Design the seat on which one side of a 130 kg robot is bolted to its tubular stand. It is welded along a box rail 120 mm wide with 6 mm corner radii, which runs from x = −272 to 255 mm and is centred on y = −188, measured from the robot's turning axis. Two M12 screws come down through the robot's foot at (±141.4, −141.4), and a crash can pull each with 11 kN. The rail has a 13 mm hole under each, so that the screw's tip can pass. There is no access for nuts inside the rail. Two further 13 mm holes are wanted at (±207, −209), matching those in the rail. We need 2,000 a year for indoor use.

Since nobody can hold a nut inside the rail, the plate itself carries the threads. I make it 12 mm thick, so an M12 screw has one full diameter of thread. A pull of 11 kN then shears the thread at roughly 30 MPa, which S235 takes easily. Tightening loads it more: at 80 N m a screw pulls with about 33 kN, which makes some 90 MPa, and S235 yields in shear at about 135 MPa. So the screws are tightened to 80 N m and no further, even if their own class would allow it.

The blank is laser-cut, 527 mm long like the rail and 124 mm wide. That puts it 2 mm past the rail on each side, and the weld lies in the groove above the rail's rounded corners. The two M12 holes are drilled and tapped right through in a jig, together with the two plain 13 mm holes. The plate is painted with the stand after welding.

CAD program (build123d, mm):

```python
"""Near top plate.

x is measured from the robot's turning axis, y from the rail's centre line (188 mm from that axis, at the brief's y = -188), and z upward from the rail's top.
"""

import math
from collections import namedtuple
from build123d import *

STOCK = 3
LEAD_IN = 0.5
PITCH = {3: 0.5, 4: 0.7, 5: 0.8, 6: 1, 8: 1.25, 10: 1.5, 12: 1.75, 14: 2}
TAP_DRILL = {3: 2.5, 4: 3.3, 5: 4.2, 6: 5, 8: 6.8, 10: 8.5, 12: 10.2}
CORD_LEAD, CORD_LEAD_ANGLE = 1.5, 30  # the mouth of a bore that an O-ring enters
RAIL_W = 120
RAIL_X = (-272, 255)
RAIL_GAP = 256
TOP_PLATE_W, TOP_PLATE_T = 124, 12
RAIL_HOLES_X, RAIL_HOLE_Y, RAIL_HOLE_D = {-1: (-207, 207), 1: (-233, 207)}, 209, 13
BASE_PCD = 400
BASE_PINS = (222, 294)
WAYS = {"+X": (1, 0, 0), "-X": (-1, 0, 0), "+Y": (0, 1, 0), "-Y": (0, -1, 0), "+Z": (0, 0, 1), "-Z": (0, 0, -1)}
CUT = Mode.SUBTRACT


def point(axis, level, u, v):
    """The point at level along an axis; u and v are the other two coordinates, in the order x, y, z."""
    return Vector({"X": (level, u, v), "Y": (u, level, v), "Z": (u, v, level)}[axis[-1]])


def at(way, level, spot=(0, 0)):
    """A place on a face that looks along way."""
    return Plane(point(way, level, *spot), x_dir=(0, 1, 0) if "X" in way else (1, 0, 0), z_dir=WAYS[way]).location


def on(way, level, spots):
    return [at(way, level, spot) for spot in spots]


def polar(r, angle, centre=(0, 0)):
    return centre[0] + r * math.cos(math.radians(angle)), centre[1] + r * math.sin(math.radians(angle))


def ring(pcd, count, start=0, centre=(0, 0)):
    return [polar(pcd / 2, start + 360 * k / count, centre) for k in range(count)]


def corners(w, h, centre=(0, 0)):
    return [(centre[0] + a * w / 2, centre[1] + b * h / 2) for a, b in ((-1, -1), (1, -1), (1, 1), (-1, 1))]


def span(u0, u1, v0, v1, r=0):
    return [(u0, v0, r), (u1, v0, r), (u1, v1, r), (u0, v1, r)]


def bends(points):
    """Each corner with its radius and the directions of the sides before and after it."""
    spots = [Vector(p[0], p[1]) for p in points]
    for k, p in enumerate(points):
        yield spots[k], (p[2] if len(p) > 2 else 0), (spots[k] - spots[k - 1]).normalized(), (spots[(k + 1) % len(spots)] - spots[k]).normalized()


def outline(axis, level, points):
    """The face inside an outline, square to an axis."""
    def lift(p):
        return point(axis, level, p.X, p.Y)

    arcs, edges = [], []
    for p, r, a, b in bends(points):
        half = math.radians(a.get_angle(b)) / 2
        reach = r * math.tan(half)
        arcs.append((p - a * reach, p + (b - a).normalized() * (r / math.cos(half) - r) if r else None, p + b * reach))
    for k, (start, middle, end) in enumerate(arcs):
        if middle is not None:
            edges.append(Edge.make_three_point_arc(lift(start), lift(middle), lift(end)))
        following = arcs[(k + 1) % len(arcs)][0]
        if (following - end).length > 1e-6:
            edges.append(Edge.make_line(lift(end), lift(following)))
    return Face(Wire(edges))


def prism(axis, points, low, high):
    return Solid.extrude(outline(axis, low, points), point(axis, high - low, 0, 0))


def turned(profile, place=Location()):
    """A profile of (radius, z) revolved about the z axis of a place."""
    return Solid.revolve(outline("Y", 0, profile), 360, Axis.Z).moved(place)


Facing = namedtuple("Facing", "way level points height frame", defaults=(STOCK + 3, Location()))
Bore = namedtuple("Bore", "place d depth cored fit island sealed", defaults=(0, False, 0, False))  # cored: the opening that is there before
Drilled = namedtuple("Drilled", "places d depth")
Reamed = namedtuple("Reamed", "places d depth")
Tapped = namedtuple("Tapped", "places d depth fine", defaults=(0,))  # fine: the pitch of a fine thread


def tap_sizes(cut):
    """The pitch of a tapped hole, and its drill."""
    return (cut.fine, cut.d - cut.fine) if cut.fine else (PITCH[cut.d], TAP_DRILL[cut.d])


def pilot_depth(cut):
    """How deep the drill goes before a tap or a reamer."""
    return cut.depth + (2.5 * tap_sizes(cut)[0] if isinstance(cut, Tapped) else 1)


def lead_in(cut):
    """The depth of a fitted bore's chamfer, and its angle to the axis."""
    return (CORD_LEAD, CORD_LEAD_ANGLE) if cut.sealed else (LEAD_IN, 45)


def cutters(cut):
    """The metal that one feature takes away."""
    if isinstance(cut, Facing):
        return [Solid.extrude(outline(cut.way, cut.level, cut.points), Vector(WAYS[cut.way]) * cut.height).moved(cut.frame)]
    r = cut.d / 2
    if isinstance(cut, Bore):
        lead, angle = lead_in(cut)
        mouth = [(r, -lead), (r + lead * math.tan(math.radians(angle)), 0)] if cut.fit else [(r, 0)]
        return [turned([(cut.island / 2, 0), (cut.island / 2, -cut.depth), (r, -cut.depth), *mouth], cut.place)]
    end = [(0, -cut.depth)]
    if not isinstance(cut, Drilled):
        core = tap_sizes(cut)[1] / 2 if isinstance(cut, Tapped) else r - 0.1
        end = [(core, -cut.depth), (core, -pilot_depth(cut)), (0, -pilot_depth(cut))]
    hole = turned([(0, 0), (r, 0), (r, -cut.depth), *end])
    return [hole.moved(place) for place in cut.places]


def machine(cuts):
    """Takes the features out of the part that is being built, one after the other."""
    for cut in cuts:
        add(cutters(cut), mode=CUT)


RAIL_Y = (RAIL_GAP + RAIL_W) / 2
BASE_BOLTS = ring(BASE_PCD, 4, 45)
BASE_DOWELS = corners(*BASE_PINS)[2:]  # both in the far plate, so that welding leaves their pitch alone


def on_rail(side, level, spots):
    return on("+Z", level, [(x, y - side * RAIL_Y) for x, y in spots if y * side > 0])


def spare_holes(side):
    return [(x, side * RAIL_HOLE_Y) for x in RAIL_HOLES_X[side]]


def top_plate_cuts(side):
    return [Tapped(on_rail(side, TOP_PLATE_T, BASE_BOLTS), 12, TOP_PLATE_T + 4), Drilled(on_rail(side, TOP_PLATE_T, spare_holes(side)), RAIL_HOLE_D, TOP_PLATE_T + 1),
            *(Reamed([place], 10, TOP_PLATE_T + 1) for place in on_rail(side, TOP_PLATE_T, BASE_DOWELS))]


side = -1

with BuildPart() as plate:
    add(prism("Z", span(*RAIL_X, -TOP_PLATE_W / 2, TOP_PLATE_W / 2, 2), 0, TOP_PLATE_T))
    machine(top_plate_cuts(side))

result = plate.part
```
